One design of axle serves both wheels of each track in a window cleaning robot, so 160,000 are needed a year. Measure along the axis from the wheel's middle, in mm.

- Wheel: acetal, from −10.9 to 10.9, pressed on from the negative end; it must not turn on the axle.
- Bearings: bronze bushes, one of 4 mm bore from 11.3 to 15.3, one of 3 mm bore from −15.3 to −11.3.
- Gear: sintered steel, from 15.7 to 20.2, pressed on from the positive end of the driven axles. It passes up to 0.6 N m to the wheel, and its teeth then push sideways with 55 N.
- Radial load: 60 N at the wheel's middle.
- End play must be limited by the parts themselves.
- Surroundings: damp air and splashes of cleaning fluid.

Damp rules out plain steel, and at 160,000 a year the bar must cut freely, so the axle is turned from stainless 303 and ground where it runs.

It is 35.2 mm long and 3.97 mm across, which leaves 0.03 mm in the larger bush. At −11 it steps down to 2.97 mm for the smaller one. The step stands 0.3 mm from that bush and limits the end play one way; the other way, the wheel's face meets the larger bush after 0.4 mm.

Torque goes through flats instead of pins or keys. One runs from −11 to 11 under the wheel, and the other from 15.6 to the end under the gear. Both lie 1.55 mm from the axis and face the same way, so they are milled in one clamping. Between them the axle stays round, as it turns in the bush there.

Bending is worst at the wheel's middle. With 26.6 mm between the bushes' middles, the wheel gives 60 x 26.6 / 4 = 400 N mm. The gear sits 4.65 mm outside its bush's middle and adds at most 55 x 4.65 / 2 = 128 N mm there. The flatted section has 5.25 mm³, so the bending stress is about 100 MPa.

The part in CadQuery (millimetres):

```python
"""Axle."""

import cadquery as cq

WELL = 11.3
AXLE_D, AXLE_TIP, AXLE_FLAT = 4, 3, 1.55
BUSH_L = 4
GEAR_Z = (15.7, 20.2)


def turned(profile):
    """Revolves a profile of (radius, z) about z."""
    return cq.Workplane("XZ").polyline(profile).close().revolve(360, (0, 0, 0), (0, 1, 0))


AXLE_ENDS = (-WELL - BUSH_L + 0.3, GEAR_Z[1])
AXLE_STEP = -WELL + 0.3
AXLE_FLATS = [(AXLE_STEP, WELL - 0.3), (GEAR_Z[0] - 0.1, GEAR_Z[1])]
AXLE_PLAY, AXLE_CHAMFER = 0.03, 0.3

(low, high), r, tip, c = AXLE_ENDS, (AXLE_D - AXLE_PLAY) / 2, (AXLE_TIP - AXLE_PLAY) / 2, AXLE_CHAMFER
axle = turned([(0, low), (tip - c, low), (tip, low + c), (tip, AXLE_STEP), (r - c / 2, AXLE_STEP), (r, AXLE_STEP + c / 2), (r, high - c), (r - c, high), (0, high)])
for start, end in AXLE_FLATS:
    axle = axle.cut(
        cq.Workplane("XY", origin=(0, AXLE_FLAT, start))
        .box(2 * r, AXLE_D - AXLE_FLAT, end - start, centered=(True, False, False))
    )

result = axle
```
